- This is the upper half of an exoskeleton's knee hinge. All heights are from the hinge axis.
- Above: a 6061-T6 tube, 35 mm outside and 30 bore, begins at 32 mm. A 4 mm dowel through its rear wall at 46 mm sets the angle.
- In the eye: two bought flanged bushes, 14 mm outside, barrel 11 mm, flange 20 x 1 mm.
- Around it: a fork with 32.3 mm between its ears and its floor 13 mm below the axis. A pocket in the floor, 21 mm wide with 3.5 mm corners and 4 mm deep, runs from the front and ends straight under the axis.
- Motion: 5 to 90 degrees of bend. If the drive comes adrift, the hinge itself must stop at 0.
- Load: 700 N through the axis, with 99 N m of twist about the tube.
- 20 a year; dry, indoors.

Twist sets the thickness. At 30 mm the eye takes both bushes with their centres about 20 mm apart, so each carries 99 / 0.020 = 4.9 kN. Over the flanges that makes 32 mm, with 0.3 mm of play in the fork. I turn the piece from 6061-T6 bar, with a 29.8 mm spigot 20 mm long for the tube, then mill the neck to 25 mm wide. Its end is round about the axis at 12.5 mm, so it keeps 0.5 mm from the fork's floor at every angle. A tooth 14 mm wide reaches 16.5 mm from the axis into the pocket, and its flat face meets the pocket's end at 0 degrees. But the tooth leaves the pocket as the knee bends: at 90 degrees its face stands 17 mm above the pocket's floor, and by 5 degrees that gap has shut to 0.6 mm, which can crush a fingertip. So I ask the fork's designer for a guard plate across its front, 40 mm wide and 3 mm thick, that rises from below the pocket's floor to 5 mm above the axis, with its inner face 18 mm ahead of the axis; it clears the tooth by 1.5 mm. The fork's ears end 12 mm ahead of the axis, so a 6 mm gap stays open at each side, and a fingertip can reach 10 mm into that. The plate's edges stand 13 mm out from the tooth; at 32 mm wide they would stand only 9 mm out. From above, a fingertip could enter the 5.5 mm between plate and neck, and as the knee bends the rising tooth would narrow that to 1.5 mm. So from 5 mm above the axis the plate's top is to slope inwards, to an edge 14 mm ahead of the axis and 7.5 mm above it. That edge leaves under 4 mm to the neck and the ears, too little for a fingertip, and still clears the tooth by 1.5 mm at 90 degrees; the tooth would strike it only at about 100. The hinge isn't to be worn without this plate. The spigot is bored 24 mm and the neck 16 mm to save weight. The eye is reamed after welding.

The model, in CadQuery:

```python
"""Knee tongue. Its end is round about the pin, so that its gap to the fork's floor stays the same at every angle; only the tooth stands out from it."""

import math
import cadquery as cq

TUBE_D, TUBE_WALL = 35, 2.5
THIGH_FROM = 32
DOWEL_D = 4
DOWEL_AT = 14
SPIGOT_D = TUBE_D - 2 * TUBE_WALL - 0.2
SPIGOT_L = 20
SPIGOT_BORE = 24
NECK_D, NECK_TO = 25, 28
TONGUE_T = 30
TONGUE_BLANK = 40
TOOTH_W = 14
TOOTH_R = 16.5  # the fork's guard plate stands 18 ahead of the axis
TOOTH_SPAN = 15
BUSH_D = 14
TONGUE_CORE = 16
TONGUE_CORE_TO = 18


def turned(points):
    """A solid through (radius, z) points, revolved about z."""
    return cq.Workplane("XZ").polyline(points).close().revolve(360, (0, 0), (0, 1))


def drilled(d, top, to):
    """What a drill takes out, going down from top."""
    r = d / 2
    return turned([(0, top), (r, top), (r, to), (0, to - r / math.tan(math.radians(59)))])


TONGUE_TOP = THIGH_FROM + SPIGOT_L
TONGUE_SECTION = [
    (TONGUE_BLANK / 2, -TOOTH_R - 1),
    (TONGUE_BLANK / 2, NECK_TO - 9),
    (TUBE_D / 2, NECK_TO - 3),
    (TUBE_D / 2, THIGH_FROM),
    (SPIGOT_D / 2, THIGH_FROM),
    (SPIGOT_D / 2, TONGUE_TOP - 1),
    (SPIGOT_D / 2 - 1, TONGUE_TOP),
]
TONGUE_BORES = [(SPIGOT_BORE, THIGH_FROM), (TONGUE_CORE, TONGUE_CORE_TO)]
TONGUE_DOWEL = THIGH_FROM + DOWEL_AT
TOOTH_RAMP = TOOTH_SPAN + math.degrees(math.acos(NECK_D / 2 / TOOTH_R))
TOOTH = [
    (-r * math.sin(math.radians(angle)), -r * math.cos(math.radians(angle)))
    for r, angle in ((TOOTH_R, 0), (TOOTH_R, TOOTH_SPAN), (NECK_D / 2, TOOTH_RAMP))
]  # from its face forwards

neck = (
    cq.Workplane("XZ")
    .circle(NECK_D / 2)
    .extrude(TONGUE_T / 2, both=True)
    .union(cq.Workplane("XY").box(NECK_D, TONGUE_T, NECK_TO, centered=(True, True, False)))
)
bush = cq.Workplane("XZ").circle(BUSH_D / 2).extrude(TONGUE_T / 2, both=True)
tooth = (
    cq.Workplane("XZ")
    .polyline([*TOOTH[::-1], (0, -BUSH_D / 2 - 3)])
    .close()
    .extrude(TOOTH_W / 2, both=True)
)
blank = cq.Workplane("XY", origin=(0, 0, NECK_TO)).circle(TONGUE_BLANK / 2).extrude(TONGUE_TOP - NECK_TO)

tongue = (
    neck.cut(bush)
    .union(tooth)
    .union(blank)
    .intersect(turned([(0, -TOOTH_R - 1), *TONGUE_SECTION, (0, TONGUE_TOP)]))
)
for d, to in TONGUE_BORES:
    tongue = tongue.cut(drilled(d, TONGUE_TOP, to))

# On the tube's rear side only
dowel = cq.Workplane("YZ", origin=(0, 0, TONGUE_DOWEL)).circle(DOWEL_D / 2).extrude(TUBE_D / 2)
tongue = tongue.cut(dowel)

result = tongue
```
